A toy quadcopter of 91 g stands on four separate legs, one under each arm. Owners fit them by hand and replace broken ones.

Datum: centre of the socket at the arm's flat underside; x outward along the arm, y up.
- Socket: right through a wall 7.3 mm high. At its upper rim it is 8.75 mm along x and 3.75 mm across; it widens downward by 1° a side. Both corners at the inner end are cut off by 1.3 mm, the outer two are rounded.
- Above the rim there is free room up to y 11.
- The foot touches the ground 64.5 mm below the underside and 30.6 mm outward.
- Worst load: a 1 m fall onto one foot, 0.091 × 9.81 × 1 = 0.89 J.
- It must click in, go in one way only, and not drop out in flight.
- Grass and damp ground. 400,000 a year.

A blow of 0.89 J on one foot calls for a leg that bends, so it is moulded in polypropylene.

The leg curves from a 9.6 mm shoulder under the arm to a rounded foot. Its thickness falls from 5.8 mm at the shoulder to 2.4 mm at the foot, as the bending moment falls. Both sides are hollowed to a 0.8 mm web with a 0.9 mm border, which keeps the stiffness at the edges and saves mass. The shoulder stays solid under the peg.

The peg follows the socket's taper with 0.15 mm of play, and has the same two cut corners, so it can't go in backward. A slot of 1.1 mm frees a prong 1.1 mm thick on its outer side. The prong's barb hooks about 0.7 mm over the socket's rim. To pass, the prong bends by that much over some 5 mm: a strain of 1.5 × 1.1 × 0.7 / 5² = 4.6 %, which polypropylene bears for the few times a leg is fitted.

The part in FreeCAD (millimetres):

```python
"""Leg."""

import math
import FreeCAD as App
import Part
from FreeCAD import Vector

SEAM = 70.5  # above the floor
WALL = 0.9
DRAFT = 1
CORNER_R = WALL / 2
ARM_FLOOR = -6
LEG_U, FOOT_U, LEG_T, LEG_WEB, LEG_SHOULDER = 47.4, 78, (5.8, 2.4), 0.8, 9.6  # thick at the shoulder, thin at the foot
LEG_PEG, LEG_KEY, LEG_BARB, LEG_PRONG, LEG_SOCKET_TOP = (8.6, 3.6, 9.4), 1.3, 0.8, (1.1, 2.6), 1.3  # the prong's thickness, and the height of its root


def lean(height, angle=DRAFT):
    return abs(height) * math.tan(math.radians(angle))


def upright(edge):
    return abs(edge.tangentAt((edge.FirstParameter + edge.LastParameter) / 2).z) > 0.95


def leg_peg(at, z0, z1, play):
    """The peg, or with play its socket. Two cut corners at the inner end let the leg in one way only."""
    def outline(z):
        more = play / 2 + (LEG_SOCKET_TOP - z) * math.tan(math.radians(DRAFT))
        a, b = LEG_PEG[0] / 2 + more, LEG_PEG[1] / 2 + more
        points = [Vector(at + x, y, z) for x, y in ((a, -b), (a, b), (LEG_KEY - a, b), (-a, b - LEG_KEY), (-a, LEG_KEY - b), (LEG_KEY - a, -b))]
        return Part.makePolygon(points + points[:1])
    peg = Part.makeLoft([outline(z0), outline(z1)], True, True)
    edges = sorted(filter(upright, peg.Edges), key=lambda e: e.CenterOfMass.x)[-2:]
    return peg.makeFillet(CORNER_R + play / 2, edges)


def make_leg():
    """Lying flat: x outward along the arm, y up, the shoulder at y = 0. A prong on the peg snaps over the socket's rim."""
    high, spread, foot, half = SEAM + ARM_FLOOR, FOOT_U - LEG_U, 1.8, LEG_SHOULDER / 2
    (wide, thick, long), (prong, prong_root), rim = LEG_PEG, LEG_PRONG, LEG_SOCKET_TOP - ARM_FLOOR

    inner, outer = Vector(-half, 0, 0), Vector(half, 0, 0)
    foot_outer, foot_inner = Vector(spread + foot, foot - high, 0), Vector(spread - foot, foot - high, 0)
    side = Part.Face(Part.Wire([
        Part.LineSegment(inner, outer).toShape(),
        Part.Arc(outer, Vector(20.3, -30, 0), foot_outer).toShape(),
        Part.Arc(foot_outer, Vector(spread, -high, 0), foot_inner).toShape(),
        Part.Arc(foot_inner, Vector(14.6, -31, 0), inner).toShape(),
    ]))
    part = side.translated(Vector(0, 0, -LEG_T[0])).extrude(Vector(0, 0, 2 * LEG_T[0]))

    points = [Vector(-2 * spread, y, z) for y, z in ((0, -LEG_T[0] / 2), (0, LEG_T[0] / 2), (-high - 1, LEG_T[1] / 2), (-high - 1, -LEG_T[1] / 2))]
    taper = Part.Face(Part.makePolygon(points + points[:1])).extrude(Vector(4 * spread, 0, 0))
    part = part.common(taper)

    pocket = side.makeOffset2D(-WALL, join=2)
    # the shoulder stays solid under the peg
    shoulder = Part.makeBox(2 * LEG_SHOULDER, 4, 4 * LEG_T[0], Vector(-LEG_SHOULDER, -2, -2 * LEG_T[0]))
    for way in (1, -1):
        hollow = pocket.translated(Vector(0, 0, way * LEG_WEB / 2)).extrude(Vector(0, 0, way * LEG_T[0]))
        part = part.cut(hollow.cut(shoulder))

    peg = leg_peg(0, ARM_FLOOR, ARM_FLOOR + long, 0)
    peg = peg.translated(Vector(0, 0, -ARM_FLOOR))
    peg.rotate(Vector(0, 0, 0), Vector(1, 0, 0), -90)
    part = part.fuse(peg).removeSplitter()
    part = part.makeChamfer(0.4, [e for e in part.Edges if e.CenterOfMass.y > long - 0.01])

    x, y, z = wide / 2, rim + 0.1, thick / 2 - 0.5
    points = [
        Vector(x - 0.6, y - lean(0.6, 15), -z),
        Vector(x + LEG_BARB, y + lean(LEG_BARB, 15), -z),
        Vector(x + LEG_BARB, y + 0.5, -z),
        Vector(x - 0.6, long - 0.1, -z),
    ]
    barb = Part.Face(Part.makePolygon(points + points[:1])).extrude(Vector(0, 0, 2 * z))
    part = part.fuse(barb).removeSplitter()

    x0, x1 = x - prong - 1.1, x - prong
    y0, y1 = prong_root + 0.55, long + 1
    left, right = Vector(x0, y0, -thick), Vector(x1, y0, -thick)
    slot = Part.Face(Part.Wire([
        Part.Arc(left, Vector((x0 + x1) / 2, prong_root, -thick), right).toShape(),
        Part.LineSegment(right, Vector(x1, y1, -thick)).toShape(),
        Part.LineSegment(Vector(x1, y1, -thick), Vector(x0, y1, -thick)).toShape(),
        Part.LineSegment(Vector(x0, y1, -thick), left).toShape(),
    ])).extrude(Vector(0, 0, 2 * thick))
    return part.cut(slot).removeSplitter()


result = make_leg()
Part.show(result)
```
